Slotted photo sensors along the 1,526 mm long body of a clean-room axis need a rail that holds them in line and hides their leads. Measured from the underside of the axis's base and from the side face and drive end of its body, the rail fixes to M3 nuts in a side groove at height 38. A flag on the carriage travels 9 mm out from the side face, with its lower edge at height 50. The sensors are 13.6 mm wide with a slot floor 6.2 mm above their base, stand on 2 mm plates, and have two M3 screws 7 mm apart across the rail, into nuts 13.4 wide and 3 thick. Their flag positions are 84, 106 and 1,424 mm from the drive end, to be set by sliding. All leads must drop out below near 95 mm, through an oval rubber grommet made for a 20 x 10 mm slot in a 2 mm wall. Four hundred rails a year are required.

Sensors that slide, and leads that run the full length, both ask for a constant section. Some 610 m a year also justifies a die. I extrude a channel in 6063-T6, 18 mm wide and 20 mm high with 2 mm walls.

Two ledges at height 39.5 leave a mouth of 10.4 mm. The plates rest on the ledges, the nuts pull up from beneath, and the leads lie below. With its 2 mm plate a sensor stands at 41.5, so its slot floor is at 47.7 and the flag clears it by 2.3 mm. The side walls are 14 mm apart inside, which keeps the sensors square, and their middle lies 9 mm out, on the flag's path.

The rail is fixed at 25, 763 and 1,501 mm. At each place a 6 mm hole through the outer wall and both ledges lets the M3 screw and its key through to the inner wall. A 20 x 10 mm slot in the floor at 95 mm lets the leads out. The sawn ends are broken 0.4 mm along the outer wall and the floor; their other edges are to be deburred.

The part in FreeCAD (millimetres):

```python
"""Sensor rail.

x runs from the drive end of the body, and z counts from the underside of the base.
y = 0 is the middle of the rail, 9 mm out from the body's side face; +y points away from the body.
"""

import FreeCAD as App
import Part
from FreeCAD import Vector

CLEAR = {3: 3.4, 4: 4.5, 5: 5.5}
EDGE_BREAK = 0.4  # on the cut edges of pieces that are too long to tumble
DIE_R = 0.5  # corner radius of the extrusions
STROKE = 1300
BODY_L = STROKE + 226
T_SLOT_Z = 38
TRACK_W, TRACK_WALL, TRACK_MOUTH, TRACK_ACCESS = 18, 2, 10.4, 6
TRACK_Z, LEDGE_Z = (23, 43), 39.5
TRACK_SCREWS = [25, BODY_L / 2, BODY_L - 25]
PAIR_X = 95
GROMMET_HOLE = (20, 10)
PX = Vector(1, 0, 0)
PY = Vector(0, 1, 0)
PZ = Vector(0, 0, 1)


def outline(points):
    return Part.Face(Part.makePolygon(points + [points[0]]))


def mirrored(half):
    return half + [(-u, v) for u, v in reversed(half)]


def hole(point, d, depth):
    return Part.makeCylinder(d / 2, depth, point, -PY)


def lead_in(point, d, size):
    return Part.makeCone(d / 2 + size, d / 2 - size, 2 * size, point, -PY)


def sensor_rail():
    """A channel about y = 0: the sensors lie on its two ledges, and their nuts and leads beneath."""
    out, inside, mouth = TRACK_W / 2, TRACK_W / 2 - TRACK_WALL, TRACK_MOUTH / 2
    points = mirrored([(out, TRACK_Z[0]), (out, TRACK_Z[1]), (inside, TRACK_Z[1]), (inside, LEDGE_Z), (mouth, LEDGE_Z), (mouth, LEDGE_Z - TRACK_WALL),
                       (inside, LEDGE_Z - TRACK_WALL), (inside, TRACK_Z[0] + TRACK_WALL)])
    channel = outline([Vector(0, u, v) for u, v in points]).extrude(PX * BODY_L)
    # all the long edges, except where the ledges meet the walls
    corners = []
    for e in channel.Edges:
        c = e.CenterOfMass
        at_wall = abs(abs(c.y) - inside) < 0.01 and TRACK_Z[0] + TRACK_WALL + 0.01 < c.z < TRACK_Z[1] - 0.01
        if e.BoundBox.XLength > BODY_L / 2 and not at_wall:
            corners.append(e)
    return channel.makeFillet(DIE_R, corners)


rail = sensor_rail()

for x in TRACK_SCREWS:
    point = Vector(x, TRACK_W / 2, T_SLOT_Z)
    rail = rail.cut(hole(point, TRACK_ACCESS, TRACK_W - TRACK_WALL))
    rail = rail.cut(lead_in(point, TRACK_ACCESS, EDGE_BREAK))
    rail = rail.cut(hole(point, CLEAR[3], TRACK_W))

# the leads leave under the two near sensors
length, width = GROMMET_HOLE
r = width / 2
a = length / 2 - r
z = TRACK_Z[0]
slot = Part.Wire([
    Part.LineSegment(Vector(PAIR_X - a, -r, z), Vector(PAIR_X + a, -r, z)).toShape(),
    Part.Arc(Vector(PAIR_X + a, -r, z), Vector(PAIR_X + a + r, 0, z), Vector(PAIR_X + a, r, z)).toShape(),
    Part.LineSegment(Vector(PAIR_X + a, r, z), Vector(PAIR_X - a, r, z)).toShape(),
    Part.Arc(Vector(PAIR_X - a, r, z), Vector(PAIR_X - a - r, 0, z), Vector(PAIR_X - a, -r, z)).toShape(),
])
rail = rail.cut(Part.Face(slot).extrude(PZ * TRACK_WALL))

# the sawn ends are broken along the outer wall and the floor
for normal, face, along in ((PY, TRACK_W / 2, PZ), (PZ, TRACK_Z[0], PY)):
    for x in (0, BODY_L):
        centre = PX * x + normal * face - along * TRACK_Z[1]
        diamond = outline([centre + PX * EDGE_BREAK, centre + normal * EDGE_BREAK,
                           centre - PX * EDGE_BREAK, centre - normal * EDGE_BREAK])
        rail = rail.cut(diamond.extrude(along * (2 * TRACK_Z[1])))

result = rail.removeSplitter()
Part.show(result)
```
